Cool five power devices on a circuit board. Datum: board's top z 0, the plane of the devices' backs x 0 (your part lies towards +x), the first device's screw y 0. Millimetres.

M3 screws hold the devices at z 17.4 and y 0, 20, 32, 48.5 and 61.5. The first is 22 wide, the others 10.2; they reach up to z 21.4 and, with their screw heads, to x -6. Together they lose 24 W at worst.

Air at up to 40 °C flows along y at about 2 l/s through the whole case; count on 35 W/m²K. Keep the rise over the air below 45 °C. Free room is x -10 to 16, up to z 31.9, and y -18 to 71. The board has holes of 2.3 for solder pins at x 2.25, y -11, 26 and 66. We need 50,000 a year.

A bare bar 4.5 mm thick and 30 mm high would offer about 57 cm² over 83 mm and run 24/(0.0057 × 35) = 120 °C above the air. It needs fins, and since the air flows along y, a comb extruded in that direction suits: 6063 aluminium, sawn to 83 mm, then drilled and tapped.

Seven fins, 1.2 mm thick and 9.5 mm long, stand at 4.8 mm pitch. The top two also reach 8 mm back over the devices, where room is free above them. That makes about 190 cm², of which some 20 lie against the board and the devices. The other 170 give a rise of 24/(0.017 × 35) = 40 °C.

The spine is 4.5 mm thick for the M3 threads. The screw line at z 17.4 falls midway between two fins, so a screw that comes through meets air. Three holes in the spine's underside take pressed-in solder pins. The comb is 30 mm high and 14 mm deep on the fin side, about 2 mm inside its room each way.

The part in FreeCAD (millimetres):

```python
"""Heat sink. The first device's screw is at y 62 here, not 0; x and z are the brief's."""

import FreeCAD as App
import Part
from FreeCAD import Vector

M3 = 3
SINK_X, SINK_Y, SPINE, FIN_L, FIN_T, FIN_PITCH, FINS = 68, (48, 131), 4.5, 9.5, 1.2, 4.8, 7
EAVES, EAVE_L = 2, 8  # the top fins also reach out over the transistors
SINK_SCREW_Z = 3.5 * FIN_PITCH + FIN_T / 2  # between two fins
SINK_SCREWS = {"D1": 62, "Q1": 82, "D2": 94, "Q2": 110.5, "Q3": 123.5}
SINK_PINS = [(SINK_X + SPINE / 2, y) for y in (SINK_Y[0] + 3, 88, SINK_Y[1] - 3)]
SINK_PIN_D = 2
SINK_PIN_DEPTH = 5

y0, y1 = SINK_Y

# A comb: x from the face that carries the transistors, z up from the board.
spine = Part.makeBox(SPINE, y1 - y0, (FINS - 1) * FIN_PITCH + FIN_T, Vector(0, y0, 0))
fins = [
    Part.makeBox(SPINE + FIN_L, y1 - y0, FIN_T, Vector(0, y0, k * FIN_PITCH))
    for k in range(FINS)
]
eaves = [
    Part.makeBox(EAVE_L, y1 - y0, FIN_T, Vector(-EAVE_L, y0, k * FIN_PITCH))
    for k in range(FINS - EAVES, FINS)
]
sink = spine.multiFuse(fins + eaves).removeSplitter()
long_edges = [e for e in sink.Edges if e.BoundBox.YLength > (y1 - y0) / 2]
sink = sink.makeFillet(0.5, long_edges)

screw_holes = [
    Part.makeCylinder(M3 / 2, SPINE, Vector(0, y, SINK_SCREW_Z), Vector(1, 0, 0))
    for y in SINK_SCREWS.values()
]
pin_holes = [
    Part.makeCylinder(SINK_PIN_D / 2, SINK_PIN_DEPTH + 1, Vector(SPINE / 2, y, 0))
    for _, y in SINK_PINS
]

result = sink.cut(screw_holes).cut(pin_holes)
Part.show(result)
```
